Design the plug that carries a conveyor roller on its axle. We use three of this kind per machine, 36 a year; a fourth place has its own keyed version, which takes the drive torque.

The roller is a steel tube, 57 mm outside with 3 mm wall and 504 mm long. The axle is straight 17 mm bright steel bar that runs right through, and it's pushed in after the tube is finished. Belt tension loads each roller with about 800 N, shared by its two ends. The axle should see no welding heat, or it will warp. The plug must not stand out of the tube. Dry hall; a film of oil is enough protection.

The tube's bore is 51 mm, so this is a ring of 50.8 mm outside, 16 mm long, turned and parted off from S235 bar. S235 welds well to the tube.

Only the tube gets a weld. The ring sits 3 mm inside the tube's end, and that step holds the seam without anything standing out. Its outer edge is left sharp there; the other end has a 1 mm chamfer that leads it into the tube.

The ring has 0.2 mm of play in the tube and could be welded in 0.8° out of square, but the axle passes its bore only up to 0.2°. So both rings are tacked with a straight, spare 17 mm bar through them. The bar is then drawn out, and each seam is run in short lengths on opposite sides. The axle is tried dry before any compound goes on.

The axle is bonded in once everything is cold. The bore is 17.06 mm, which leaves 0.03 mm all round for retaining compound. Both bore edges are chamfered by 0.5 mm, so the long axle finds its way in from either side.

Between its chamfers the bore is 15 mm long. Half of 800 N on 17 × 15 mm is 1.6 MPa, so the length is ample for load. It serves to keep the axle square and to give the bond 800 mm² of area.

The part in build123d (millimetres):

```python
"""Roller end."""

from build123d import *

ROLLER_D = 57
ROLLER_WALL = 3
ROLLER_END_L = 16
AXLE_D = 17


def half_section(points):
    """The sketch of a turned piece from (r, z) points; (r, z, R) reaches its point by an arc, anticlockwise if R is positive."""
    with BuildSketch(Plane.XZ) as section:
        with BuildLine():
            for a, b in zip(points, [*points[1:], points[0][:2]]):
                RadiusArc(a[:2], b[:2], -b[2]) if len(b) > 2 else Line(a[:2], b)
        make_face()
    return section.sketch


ROLLER_END_R = ROLLER_D / 2 - ROLLER_WALL - 0.1
ROLLER_END_OUTSIDE = [(ROLLER_END_R - 1, 0), (ROLLER_END_R, 1), (ROLLER_END_R, ROLLER_END_L)]
ROLLER_END_BORE = [(AXLE_D / 2 + 0.53, ROLLER_END_L), (AXLE_D / 2 + 0.03, ROLLER_END_L - 0.5), (AXLE_D / 2 + 0.03, 0.5), (AXLE_D / 2 + 0.53, 0)]

with BuildPart() as end:
    revolve(half_section(ROLLER_END_OUTSIDE + ROLLER_END_BORE), Axis.Z)

result = end.part
```
